On a mower's flat deck, a 15 kg petrol engine and a belt-driven generator must stand on a common raised support, with their belt running beneath it. Positions count from the crankshaft's axis and the deck's top. The engine's flange lies 40 mm up, has a 50 mm pilot, and takes three M8 bolts on a 203 mm circle, one of them straight ahead. Its pulley is 89 mm wide and fills the height from 10 to 35 mm. The generator's axis is 166.6 mm behind and must slide 17 mm closer and 15 mm away; its 64 mm pulley passes down through the support, and two M8 carriage bolts with 8 mm square necks hold it, 62 mm to each side. The deck takes six M8 bolts, 144 mm to each side, in rows 105 mm ahead and 50 and 205 mm behind. A press-in M5 stud, 84 mm to the right and 184 mm behind, must hold a cable clip on top. Engine torque reaches 14 N m, with constant vibration. Clippings must stay out of the belt. Annual need: 500.

A hat section gives both the height and a dry tunnel for the belt. I fold it from 3 mm S235, with its ends turned down as well to keep clippings out; they stop 2 mm above the deck. The folds alone leave each of the four corners open by 5.7 mm between end wall and side wall, over its whole height, and clippings would get in there. So an upright 6 mm square bar, 37 mm long, fills each corner and is welded to both walls and the top along its whole length. It lies 1 mm inside their outer faces, which leaves room for the weld.

The top is 40 mm up, so its underside clears the pulley by 2 mm. The hat is 250 mm wide outside. That puts the two rear engine bolts 34 mm from the side walls and the front one 28 mm from the end wall, so vibration works on short stretches of plate and not on the open middle.

For the generator, a slot 67 mm wide lets its pulley pass and travel 32 mm. Two slots 8.5 mm wide hold the bolts' square necks, so the nuts can be tightened from above with one spanner. These slots are 42 mm long and the generator's ears cover only 24 mm of them, so clippings can fall through the rest. I therefore have whatever the generator leaves open covered with adhesive aluminium tape once the belt is tight. Whoever tensions the belt again peels the tape off first and sticks on new tape afterwards. Six 9 mm holes in the outward feet take the bolts to the deck.

CAD program (build123d, mm):

```python
"""Engine seat. A hat section, turned down at both ends; the generator's belt runs under it."""

import math
from build123d import *

SIDES = (-1, 1)  # right, left
PLATE = 3
CLEAR = {3: 3.4, 4: 4.5, 5: 5.5, 6: 6.6, 8: 9, 10: 11, 12: 13}  # clearance holes
SEAT_X, SEAT_FOOT, SEAT_H, SEAT_Y = 125, 160, 40, (-125, 225)
SEAT_BOLTS = [(s * 144, y) for s in SIDES for y in (-105, 50, 205)]
ENGINE_PCD = 203
ENGINE_PILOT = 50
SMALL_PULLEY_D = 60
GENERATOR_Y = 166.6
GENERATOR_BOLTS = 62
BELT_FIT, BELT_TAKE_UP = 17, 15  # the generator's way toward the engine and away from it
NECK = 8
CORNER_BAR = 6  # square bar that closes each corner
SEAT_STUD = (-84, 184)  # holds the clip for the cables that come from the frame


def polar(r, degrees, about=(0, 0)):
    return about[0] + r * math.cos(math.radians(degrees)), about[1] + r * math.sin(math.radians(degrees))


def run(corners):
    """Lines and arcs through corners (u, v) or (u, v, radius); the first and last stay sharp."""
    points = [Vector(*c[:2]) for c in corners]
    edges, at = [], points[0]
    for before, point, after, corner in zip(points, points[1:], points[2:], corners[1:]):
        r = corner[2] if len(corner) > 2 else 0
        a, b = (before - point).normalized(), (after - point).normalized()
        half = math.acos(a.dot(b)) / 2
        start, end = point + a * (r / math.tan(half)), point + b * (r / math.tan(half))
        if (start - at).length > 1e-6:
            edges.append(Edge.make_line(at, start))
        if r:
            edges.append(Edge.make_three_point_arc(start, point + (a + b).normalized() * (r / math.sin(half) - r), end))
        at = end
    return edges + ([Edge.make_line(at, points[-1])] if (points[-1] - at).length > 1e-6 else [])


def upright(face):
    return face if face.normal_at().Z > 0 else -face


def faces_of(corners, t):
    """Both faces of a sheet that lies to the left of the corners; their third number is the inside radius."""
    points = [Vector(*c[:2]) for c in corners]
    ways = [(b - a).normalized() for a, b in zip(points, points[1:])]
    near, far = [], []
    for point, corner, a, b in zip(points, corners, ways[:1] + ways, ways + ways[-1:]):
        other = point + Vector(-a.Y - b.Y, a.X + b.X) * (t / (1 + a.dot(b)))
        r = corner[2] if len(corner) > 2 else 0
        radii = (0, 0) if not r else (r + t, r) if a.cross(b).Z > 0 else (r, r + t)
        near.append((point.X, point.Y, radii[0]))
        far.append((other.X, other.Y, radii[1]))
    return near, far


def bent(t, *corners):
    """Section of a bent sheet."""
    near, far = faces_of(corners, t)
    return upright(Face(Wire([*run(near), *run(far), *(Edge.make_line(near[k][:2], far[k][:2]) for k in (0, -1))])))


def across(y):
    """A plane at y with x and z as its axes; it extrudes toward -y."""
    return Plane.XZ.offset(-y)


ENGINE_BOLTS = [polar(ENGINE_PCD / 2, a) for a in (30, 150, 270)]

leg, under, corner = SEAT_X - PLATE, SEAT_H - PLATE, 2 * PLATE + 1
with BuildPart() as seat:
    with BuildSketch(Plane.YZ):
        add(bent(PLATE, (SEAT_Y[1] + corner, 2), (SEAT_Y[1] + corner, SEAT_H, PLATE), (SEAT_Y[0] - corner, SEAT_H, PLATE), (SEAT_Y[0] - corner, 2)))
    extrude(amount=SEAT_X - corner, both=True)
    with BuildSketch(across(SEAT_Y[1])):
        add(bent(PLATE, (-SEAT_FOOT, 0), (-leg, 0, PLATE), (-leg, under, PLATE), (leg, under, PLATE), (leg, 0, PLATE), (SEAT_FOOT, 0)))
    extrude(amount=SEAT_Y[1] - SEAT_Y[0])
    with Locations(*[(s * (SEAT_X - corner + CORNER_BAR / 2), y, 2) for s in SIDES for y in (SEAT_Y[0] - CORNER_BAR / 2, SEAT_Y[1] + CORNER_BAR / 2)]):
        Box(CORNER_BAR, CORNER_BAR, SEAT_H - 3, align=(Align.CENTER, Align.CENTER, Align.MIN))  # welded in, 1 mm inside the outer faces
    with BuildSketch():
        Circle(ENGINE_PILOT / 2 + 0.25)
        with Locations(*ENGINE_BOLTS, *SEAT_BOLTS):
            Circle(CLEAR[8] / 2)
        with Locations(SEAT_STUD):
            Circle(5 / 2)
        with Locations((0, GENERATOR_Y + (BELT_TAKE_UP - BELT_FIT) / 2)):  # the generator slides here, to fit the belt and to tension it
            SlotCenterToCenter(BELT_FIT + BELT_TAKE_UP, SMALL_PULLEY_D + 7, rotation=90)
            with Locations(*[(s * GENERATOR_BOLTS, 0) for s in SIDES]):
                RectangleRounded(NECK + 0.5, BELT_FIT + BELT_TAKE_UP + NECK + 2, 1)  # keeps the bolt from turning; tape covers what the generator leaves open
    extrude(amount=SEAT_H, mode=Mode.SUBTRACT)

result = seat.part
```
